This piece forms the left side of a welded oil tank that is also the main frame of a small tracked machine, with up to 0.2 bar inside; 400 are needed a year. Measured back from the tank's front end, left from the machine's centre plane and up from the tank's underside, it runs 672 mm back between two end walls, has its outer side at 250 mm and its top at 255 mm, meets a matching right half on the centre plane, and meets a 5 mm floor plate whose edge lies 180 mm out. A lid above the top carries fittings that hang into the tank between 254 and 460 mm back and 9 and 136 mm left; four of its 14 mm screw bosses pass through the top at (222, 83), (502, 83), (297, 183) and (427, 183), and an M18 sight gauge enters the side 217 mm back and 196 mm up.

The tank has to be oil-tight and stiff, and a shell bent from one blank would close round the punch. So this half is an open C, laser cut from 5 mm S235 and bent twice with a 5 mm inside radius: a top 250 mm wide, a side 255 mm high and a 70 mm lip underneath. The lip matches the floor's 5 mm, so the two butt flat, and it puts that seam well clear of the bend.

The lid opening is 248 × 159 mm with 25 mm corner radii. It passes all the hanging fittings and stops 8 mm short of the centre seam, so that this half holds the whole opening. The lid's gasket lies across that seam, so the weld there is ground flush to let it seal. The four boss holes are 14.3 mm, close enough to locate the bosses for welding. The gauge hole is 18.5 mm and clears the thread, which is held by a boss welded inside. Powder coat follows the welding.

CAD program (CadQuery, mm):

```python
"""Left body half.

x runs to the rear, -y to the left and z up. The origin lies on the centre plane,
32 mm behind the tank's front end and 145 mm below its underside.
"""

import cadquery as cq

BODY_FRONT = -32
BODY_REAR = 640
BODY_HALF = 250
BODY_FLOOR = 145
BODY_TOP = 400
BODY_T = 5
FLOOR_HALF = 180
GAUGE = (185, -BODY_HALF, 341)
PORT_D = 18
LID_BOSS_D = 14
LID_OPENING = [(206, -167), (454, -167), (454, -8), (206, -8)]
LID_OPENING_R = 25
LID_SCREWS = [(190, -83), (470, -83), (265, -183), (395, -183), (265, 18), (395, 18)]

# A bent strip, with the sheet's thickness as its inside radius
outer, inner = -BODY_HALF, -BODY_HALF + BODY_T
bend = -BODY_HALF + 2 * BODY_T
half = (
    cq.Workplane("YZ", origin=(BODY_FRONT, 0, 0))
    .moveTo(0, BODY_TOP)
    .lineTo(bend, BODY_TOP)
    .tangentArcPoint((outer, BODY_TOP - 2 * BODY_T), relative=False)
    .lineTo(outer, BODY_FLOOR + 2 * BODY_T)
    .tangentArcPoint((bend, BODY_FLOOR), relative=False)
    .lineTo(-FLOOR_HALF, BODY_FLOOR)
    .lineTo(-FLOOR_HALF, BODY_FLOOR + BODY_T)
    .lineTo(bend, BODY_FLOOR + BODY_T)
    .tangentArcPoint((inner, BODY_FLOOR + 2 * BODY_T), relative=False)
    .lineTo(inner, BODY_TOP - 2 * BODY_T)
    .tangentArcPoint((bend, BODY_TOP - BODY_T), relative=False)
    .lineTo(0, BODY_TOP - BODY_T)
    .close()
    .extrude(BODY_REAR - BODY_FRONT)
)

# Lid screw bosses and lid opening
top = cq.Workplane("XY", origin=(0, 0, BODY_TOP - 2 * BODY_T))
bosses = (
    top.pushPoints([p for p in LID_SCREWS if p[1] < 0])
    .circle((LID_BOSS_D + 0.3) / 2)
    .extrude(3 * BODY_T)
)
opening = (
    top.polyline(LID_OPENING)
    .close()
    .extrude(3 * BODY_T)
    .edges("|Z")
    .fillet(LID_OPENING_R)
)

# Gauge port
port = (
    cq.Workplane("XZ", origin=GAUGE)
    .circle((PORT_D + 0.5) / 2)
    .extrude(2 * BODY_T, both=True)
)

result = half.cut(bosses).cut(opening).cut(port)
```
